On our 1/32 ejection seat model a narrow retaining strap runs over the padded headrest roll on top of the parachute pack. I need the one for the +x side, 400 a year.

Take the seat's centre plane and the roll's front face as datums. The roll is 4.6 mm high and 7.6 mm wide, and its upper and lower front corners are rounded to 2.1 mm. The strap starts under the roll, passes up the front and ends on top, at least 3 mm behind the front face at both ends. Below the roll, the pack's leg begins 3.1 mm from the centre plane, and the strap must pass inside it. On top, a buckle 1.8 mm wide is glued to it, centred 3.3 mm from the centre plane and 2.1 mm behind the front face.

It must look like webbing, at most 0.2 mm thick, and stay put under a paint brush (0.05 N).

The strap has to hug a round roll and look like cloth, so it is 0.15 mm brass foil, laser cut, annealed and bent.

Its inside bends have the roll's own 2.1 mm radius, so it follows the roll round both front corners. That is 14 times the foil's thickness, which is an easy bend. The wrap is about 10 mm long and 1 mm wide, which gives several square millimetres of glue, ample for a brush stroke.

The width also follows from the gap below. With its centre line 2.4 mm from the centre plane, the strap's edge lies at 2.9 mm, 0.2 mm inside the pack's leg. Halfway up the roll the strap turns outward, so that on top it passes under the buckle at 3.3 mm. The turn lies in the plane of the foil and is cut, not bent, so the piece still unrolls flat.

The part in FreeCAD (millimetres):

```python
"""Far pack strap.

x runs outward from the seat's centre plane, y up and z forward.
The roll's front face is at z = 4.1 and its underside at y = 22.4.
"""

import math

import FreeCAD as App
import Part
from FreeCAD import Vector

FOIL = 0.15  # of the harness; cut by laser, not etched
HEADREST_FOOT = 22.4
HEADREST_TOP = 27
HEADREST_FACE = 4.1
HEADREST_R = 2.1
REACH = 15  # past the edge of any strap
NARROW_W = 1
PACK_RUN = [(2.4, 21), (2.4, 24.8), (3.6, 28)]
PACK_DRAPE = [(HEADREST_FOOT - FOIL / 2, 0.4), (HEADREST_FOOT - FOIL / 2, HEADREST_FACE), (HEADREST_TOP + FOIL / 2, HEADREST_FACE), (HEADREST_TOP + FOIL / 2, 0.6)]


def webbing(run, width):
    """The outline of a strap that runs along +y, then bends towards +x."""
    (x0, y0), (x1, y1), (x2, y2) = run
    radius = 3 * width
    angle = math.atan2(x2 - x1, y2 - y1)
    c, s = math.cos(angle), math.sin(angle)
    bend_x = x1 + radius
    bend_y = y1 - radius * math.tan(angle / 2)
    outer = radius + width / 2
    inner = radius - width / 2

    def on_bend(r, a):
        return Vector(bend_x - r * math.cos(a), bend_y + r * math.sin(a), 0)

    p1 = Vector(x0 - width / 2, y0, 0)
    p2 = on_bend(outer, 0)
    p3 = on_bend(outer, angle)
    p4 = Vector(x2 - width / 2 * c, y2 + width / 2 * s, 0)
    p5 = Vector(x2 + width / 2 * c, y2 - width / 2 * s, 0)
    p6 = on_bend(inner, angle)
    p7 = on_bend(inner, 0)
    p8 = Vector(x0 + width / 2, y0, 0)
    edges = [
        Part.LineSegment(p1, p2),
        Part.Arc(p2, on_bend(outer, angle / 2), p3),
        Part.LineSegment(p3, p4),
        Part.LineSegment(p4, p5),
        Part.LineSegment(p5, p6),
        Part.Arc(p6, on_bend(inner, angle / 2), p7),
        Part.LineSegment(p7, p8),
        Part.LineSegment(p8, p1),
    ]
    return Part.Face(Part.Wire([e.toShape() for e in edges]))


outline = webbing(PACK_RUN, NARROW_W)
foot_end = PACK_DRAPE[0][1] + FOIL / 2
top_end = PACK_DRAPE[-1][1] + FOIL / 2
bend_z = HEADREST_FACE - HEADREST_R

# side view of the foil, draped over the headrest
foot_y = HEADREST_FOOT + HEADREST_R
top_y = HEADREST_TOP - HEADREST_R
outer_mid = (HEADREST_R + FOIL) * math.sqrt(0.5)
inner_mid = HEADREST_R * math.sqrt(0.5)

a1 = Vector(0, HEADREST_FOOT - FOIL, foot_end)
a2 = Vector(0, HEADREST_FOOT - FOIL, bend_z)
a3 = Vector(0, foot_y, HEADREST_FACE + FOIL)
a4 = Vector(0, top_y, HEADREST_FACE + FOIL)
a5 = Vector(0, HEADREST_TOP + FOIL, bend_z)
a6 = Vector(0, HEADREST_TOP + FOIL, top_end)
b6 = Vector(0, HEADREST_TOP, top_end)
b5 = Vector(0, HEADREST_TOP, bend_z)
b4 = Vector(0, top_y, HEADREST_FACE)
b3 = Vector(0, foot_y, HEADREST_FACE)
b2 = Vector(0, HEADREST_FOOT, bend_z)
b1 = Vector(0, HEADREST_FOOT, foot_end)

side = [
    Part.LineSegment(a1, a2),
    Part.Arc(a2, Vector(0, foot_y - outer_mid, bend_z + outer_mid), a3),
    Part.LineSegment(a3, a4),
    Part.Arc(a4, Vector(0, top_y + outer_mid, bend_z + outer_mid), a5),
    Part.LineSegment(a5, a6),
    Part.LineSegment(a6, b6),
    Part.LineSegment(b6, b5),
    Part.Arc(b5, Vector(0, top_y + inner_mid, bend_z + inner_mid), b4),
    Part.LineSegment(b4, b3),
    Part.Arc(b3, Vector(0, foot_y - inner_mid, bend_z + inner_mid), b2),
    Part.LineSegment(b2, b1),
    Part.LineSegment(b1, a1),
]
foil = Part.Face(Part.Wire([e.toShape() for e in side])).extrude(Vector(REACH, 0, 0))

result = foil.common(outline.extrude(Vector(0, 0, REACH)))
Part.show(result)
```
